A bench instrument of up to 15 kg stands on four feet; this is one of them.
- Hold the instrument's flat underside 13 mm above the bench. Cooling air is drawn in below, through a cover that hangs 8 mm down.
- The datum is a hole in the underside, 3.3 mm wide at its mouth and 12.5 mm deep, for a 4.2 mm tapping screw. The nearest edge or opening is 23 mm from its centre.
- On an uneven bench two diagonal feet carry everything: 15 x 9.81 / 2 = 74 N each.
- Don't slide when a user pulls the instrument's drawer with 15 N.
- Nothing hard may touch the bench.
- Spilled samples and 70% ethanol reach it.
- 4,000 are needed a year.

The foot has to grip, carry 74 N and keep its screw off the bench. Rubber does the first: with a friction of about 0.5, the instrument's 147 N resists some 70 N, against a pull of 15 N. I choose EPDM because it stands ethanol and water, and compression mould it.

It is a plain cone, 33 mm wide at the top and 13 mm high. Outside and recess both taper by 6°, so it comes out of the mould easily. The bottom edge is rounded 2 mm.

A recess 14 mm wide and 9 mm deep takes the screw's head and the driver. The head is 3.5 mm high, so it ends 5.5 mm above the bench. Above it, 4 mm of rubber is clamped to the base, and a 16 mm screw still has 12 mm in its hole.

The ring that stands on the bench has about 400 mm², so the pressure is 74 / 400 = 0.19 MPa, which is low for rubber.

The part in OpenSCAD (millimetres):

```openscad
// Foot.

$fn = 96;

eps = 0.01;
foot_h = 13;
foot_d = 33;
draft = 6;
edge_r = 2;
recess_d = 14;
recess_h = foot_h - 4;
screw_d = 4.5;

// Tapered body, narrow end down, with a rounded bottom edge.
module body() {
    steps = 16;
    bottom_r = foot_d / 2 - foot_h * tan(draft);
    arc_x = bottom_r + edge_r * tan(draft) - edge_r / cos(draft);
    arc_z = -foot_h + edge_r;

    rotate_extrude()
        polygon(concat(
            [[0, 0], [0, -foot_h]],
            [for (i = [0 : steps])
                let (a = -90 + i * (90 - draft) / steps)
                [arc_x + edge_r * cos(a), arc_z + edge_r * sin(a)]],
            [[foot_d / 2, 0]]
        ));
}

// Drafted recess, open at the bottom.
module recess() {
    translate([0, 0, -foot_h - eps])
        cylinder(
            h = recess_h + eps,
            r1 = recess_d / 2 + eps * tan(draft),
            r2 = recess_d / 2 - recess_h * tan(draft)
        );
}

module screw_hole() {
    translate([0, 0, -(foot_h - recess_h) - eps])
        cylinder(h = foot_h - recess_h + 2 * eps, d = screw_d);
}

difference() {
    body();
    recess();
    screw_hole();
}
```
